The column stands on a router's carriage and carries the slide for its head. Datum: middle of its front face, level with the carriage's front rod; y rear, z up, in mm.

In front lies a drawer slide, 27 wide, from z −27 to 278, with M4 screws at z 20, 84 and 212. Behind the foot is a plastic slider, 63.6 wide and 25.4 high about z 0, with pilots for 3.5 screws at x ±23, z ±7. A gusset bolts to the left side, in the plane x −35, with M4 at y 11.5, z 33 and 88. A motor shelf, 58 wide, hangs behind on M3 screws at x ±7, z 242; a switch takes M2 screws at x ±3.25, z 195.7. A 30 wide tongue travels behind the face.

The lift screw, at y 73, can push 310 N against a bit at y −47. One a year.

Slider, shelf and travelling tongue all need room behind the face, so an open channel fits better than a tube. A stock aluminium section of 70 x 20 x 3 mm leaves 64 mm inside, 0.4 mm more than the slider, which fills the foot. It is sawn to 280 mm, marked out, drilled, countersunk and tapped by hand; a single piece needs no jig.

The worst moment is a crash: 310 N x 120 mm = 37 N m. With a gusset bolt's hole taken out, the section has about 8,800 mm⁴ and its edge lies 15.5 mm from the neutral line, so the stress is about 65 MPa. That is well below the alloy's yield.

The shelf's two screws lie under the drawer slide, so their holes are countersunk and the slide sits flat. The switch's M2 holes are tapped in the 3 mm wall, because the slide covers their front ends and leaves no room for nuts.

The part in FreeCAD (millimetres):

```python
"""Column. Aluminium channel, open to the rear; origin in the middle of the front bottom edge, 29 below the brief's datum."""

import FreeCAD as App
import Part
from FreeCAD import Vector

LEFT = Vector(-1, 0, 0)
FRONT = Vector(0, -1, 0)
SIDES = (-1, 1)
PLATE = 12.7
M2, M3, M4, M6 = 2, 3, 4, 6
ST29 = 2.9
ST35 = 3.5
CLEAR = {M2: 2.2, ST29: 3.2, M3: 3.4, ST35: 3.8, M4: 4.5, M6: 6.6}
SUNK_HEAD = {M3: 6.72, M6: 13.44}  # ISO 10642
ROD_Z = 117
CARRIAGE_X = -180
COLUMN_W, COLUMN_D, COLUMN_T, COLUMN_L, COLUMN_Y, COLUMN_Z = 70, 20, 3, 280, 23, 88
COLUMN_SCREWS = [(side * 23, ROD_Z + up * 7) for side in SIDES for up in SIDES]
GUSSET_BOLT_Y = 34.5
GUSSET_BOLTS_Z = (150, 205)
SHELF_SCREW_X = 7
SHELF_SCREW_Z = 359
SLIDE_Z = 90
SLIDE_PITCH = 32
SLIDE_SCREWS_Z = [SLIDE_Z + 47 + k * SLIDE_PITCH for k in (0, 2, 6)]
ANGLE_Z = (225, 260)
Z_TRAVEL = (-20, 30)  # of the head and its tongue, down and up
SWITCH_HOLES = 6.5
SWITCH_HOLE_DEPTH = 5
LEVER_RISE, LEVER_PRESS = 2.5, 1
STRIKER_H = 3.5
SWITCH_BACK = STRIKER_H + LEVER_RISE - LEVER_PRESS  # from the tongue's top, at the upper end of its travel, to the switch's case


def holes(shape, out, points, d, depth, lead_in=0):
    """Holes into the face that looks along out, with a 90 degree chamfer or countersink of lead_in a side."""
    inward = out * -1
    for point in points:
        shape = shape.cut(Part.makeCylinder(d / 2, depth, point, inward))
        if lead_in:
            shape = shape.cut(Part.makeCone(d / 2 + lead_in, d / 2, lead_in, point, inward))
    return shape


def sunk_holes(shape, out, points, d, head, depth):
    """Clearance holes for countersunk screws."""
    return holes(shape, out, points, CLEAR[d], depth, (head - CLEAR[d]) / 2)


GUSSET_X = CARRIAGE_X - COLUMN_W / 2
GUSSET_BOLTS = [Vector(GUSSET_X, GUSSET_BOLT_Y, z) for z in GUSSET_BOLTS_Z]
Z_SWITCH_Z = ANGLE_Z[1] + PLATE + Z_TRAVEL[1] + SWITCH_BACK


def local(points):
    return [Vector(x, 0, z - COLUMN_Z) for x, z in points]


column = Part.makeBox(COLUMN_W, COLUMN_D, COLUMN_L, Vector(-COLUMN_W / 2, 0, 0))
column = column.cut(Part.makeBox(COLUMN_W - 2 * COLUMN_T, COLUMN_D, COLUMN_L, Vector(-COLUMN_W / 2 + COLUMN_T, COLUMN_T, 0)))
column = holes(column, FRONT, local(COLUMN_SCREWS), CLEAR[ST35], COLUMN_T)
column = holes(column, FRONT, local((0, z) for z in SLIDE_SCREWS_Z), CLEAR[M4], COLUMN_T)
column = holes(column, LEFT, [point - Vector(CARRIAGE_X, COLUMN_Y, COLUMN_Z) for point in GUSSET_BOLTS], CLEAR[M4], COLUMN_T)
column = sunk_holes(column, FRONT, local((side * SHELF_SCREW_X, SHELF_SCREW_Z) for side in SIDES), M3, SUNK_HEAD[M3], COLUMN_T)
column = holes(column, FRONT, local((side * SWITCH_HOLES / 2, Z_SWITCH_Z + SWITCH_HOLE_DEPTH) for side in SIDES), M2, COLUMN_T)

result = column
Part.show(result)
```
